When a robot's turret overruns its swing, this piece has to stop it and be the only thing that is spoiled. Distances are from the turret's axis, along the piece's centre line.

- It lies in a pocket milled in the base: 50 mm wide from the open end at 298 to about 350, then narrowing to 19 mm at 390.5. An M8 thread stands in the floor at 310.
- The turret passes 23 mm above the pocket's floor.
- A hardened tooth on the turret strikes from either side, at radii of 204 to 232. At the stop its flank stands at 16° to the centre line and is 3 mm from it at 207.
- Energy: about 2,700 J, of which the stretched arm with its payload brings 2,000 J at full speed, and the motor's rotor and the gears 700 J. Tooth and pocket are built for 85 kN.
- A fitter renews the piece on site with one key.
- 300 a year, plus spares.

The piece has to swallow energy, so it should bend a long way without cracking. I use S355 plate and leave it soft. At 20 mm thick it clears the turret by 3 mm.

It is a lever, widest at 310, where it bears on the pocket's wall, and tapered both ways so that most of its length yields. The free end follows the tooth's 16° flank on both sides, so the tooth lands flat. At the fulcrum it is 49 mm wide and yields fully at about 3.9 kN m, or 43 kN at the tooth 90 mm away. That is well under 85 kN and leaves room for the steel to harden. Without hardening, 2,700 J would bend it by about 40°, and the tooth slips past its end at about 35°. So it relies on the steel to harden, and a crash test with the full 2,700 J must show that it stops the turret before that.

The M8 screw stands on the neutral line at the fulcrum, where its hole costs little strength, and its head is sunk 9 mm. The outline is laser cut, and only the screw hole needs the mill.

The part in FreeCAD (millimetres):

```python
"""Stop lever."""

import math
import FreeCAD as App
import Part
from FreeCAD import Vector

UP = Vector(0, 0, 1)
CLEAR, SINK, SUNK = 9, 15, 9  # M8 screw: clearance hole, and diameter and depth of the sink for its head
LEVER_TIP = 207
LEVER_KNEE = 262
LEVER_FULCRUM = 310
LEVER_END = 390
LEVER_THICK = 20
LEVER_NOSE, LEVER_HALF, LEVER_TAIL, LEVER_FLANK = 3, 25, 9, 16  # half widths, and the angle of the flank that the turret's tooth meets


def corner(before, at, after):
    """Where an outline enters and leaves a rounded corner (u, v, radius), and the middle of its arc."""
    p, size = Vector(at[0], at[1], 0), at[2]
    a = (Vector(before[0], before[1], 0) - p).normalize()
    b = (Vector(after[0], after[1], 0) - p).normalize()
    half = math.acos(a.dot(b)) / 2
    run = size / math.tan(half)
    return p + a * run, p + (a + b).normalize() * (size / math.sin(half) - size), p + b * run


def corners(points):
    return [corner(points[k - 1], p, points[(k + 1) % len(points)]) for k, p in enumerate(points)]


def outline(points):
    """A closed face through rounded corners (u, v, radius)."""
    edges, marks = [], corners(points)
    for (start, middle, end), (onward, _, _) in zip(marks, marks[1:] + marks[:1]):
        edges.append(Part.Arc(start, middle, end).toShape())
        edges.append(Part.LineSegment(end, onward).toShape())
    return Part.Face(Part.Wire(edges))


def both_sides(half):
    """An outline from its half on one side of the u axis."""
    return half + [(u, -v, size) for u, v, size in half[::-1]]


def lever_flank(x):
    return LEVER_NOSE + (x - LEVER_TIP) * math.tan(math.radians(LEVER_FLANK))


rim = both_sides([
    (LEVER_TIP, LEVER_NOSE, 2),
    (LEVER_KNEE, lever_flank(LEVER_KNEE), 60),
    (LEVER_FULCRUM, LEVER_HALF, 40),
    (LEVER_END, LEVER_TAIL, 7),
])
piece = outline(rim).extrude(UP * LEVER_THICK)

screw = Part.makeCylinder(CLEAR / 2, LEVER_THICK + 2, Vector(LEVER_FULCRUM, 0, -1))
sink = Part.makeCylinder(SINK / 2, SUNK + 1, Vector(LEVER_FULCRUM, 0, LEVER_THICK - SUNK))

result = piece.cut(screw).cut(sink)
Part.show(result)
```
